We sense liquid through a conductive pipette tip. The metal hub that holds the tip needs a wire, and this part is where the wire is soldered.

All heights are from the upper face of the hub's collar, which is 8 mm across. A 4 mm stem rises from its middle and screws into a plastic barrel. The barrel's flat underside clamps whatever lies on the collar. The barrel is 18.5 mm across, with a 1 mm chamfer at its lower edge, and runs up for 12 mm to the underside of a metal body that your part must not touch. The wire comes down beside the barrel.

The signal is a few volts at 280 kHz, so current is negligible, but the joint must stay good for years. One per machine, 300 a year.

A flat tag under the barrel needs no screw of its own: tightening the hub clamps it. I cut it from 0.3 mm phosphor bronze, which solders easily. Squeezed flat, it has no spring to give, so the clamp's force rests on the plastic barrel, which creeps. Tightened to 0.1 N m, the 4 mm thread pulls with about 0.1 / (0.2 x 0.004) = 125 N. Over the years the plastic may give up half of that, and the 60 N left is still ample for a signal joint, which wants a few newtons. The disc matches the collar at 8 mm, and its 4.2 mm hole clears the stem by 0.1 mm a side.

The wire needs a place away from the clamped face. A strip 3 mm wide runs outward under the barrel and turns up once, with an inside radius of 0.8 mm. The barrel's chamfer leaves room for that bend. The upright part stands 0.45 mm off the barrel's side, so it neither rubs nor lifts the disc. It ends 10 mm up, over 2 mm below the metal body, which gives a good length for soldering without a short.

One outline and one bend need no tool of their own.

The model, in CadQuery:

```python
"""Hub contact. A tag on top of the hub's collar, bent up beside the barrel for the level sensor's wire."""

import cadquery as cq

PLAY = 0.1
HUB_COLLAR = (8, 15.2, 16.7)
HUB_THREAD = 4
CONTACT_T, CONTACT_W, CONTACT_H, CONTACT_R = 0.3, 3, 10, 0.8
BARREL_D = 18.5

reach = BARREL_D / 2 + 2 * CONTACT_T
inner = reach - CONTACT_T / 2
outer = reach + CONTACT_T / 2
bend = CONTACT_T + CONTACT_R

strip = (
    cq.Workplane("YZ")
    .moveTo(0, 0)
    .lineTo(outer - bend, 0)
    .tangentArcPoint((outer, bend), relative=False)
    .lineTo(outer, CONTACT_H)
    .lineTo(inner, CONTACT_H)
    .lineTo(inner, bend)
    .tangentArcPoint((inner - CONTACT_R, CONTACT_T), relative=False)
    .lineTo(0, CONTACT_T)
    .close()
    .extrude(CONTACT_W / 2, both=True)
)
bore = cq.Workplane("XY").circle(HUB_THREAD / 2 + PLAY).extrude(CONTACT_T)

tag = cq.Workplane("XY").circle(HUB_COLLAR[0] / 2).extrude(CONTACT_T).union(strip).cut(bore)

result = tag
```
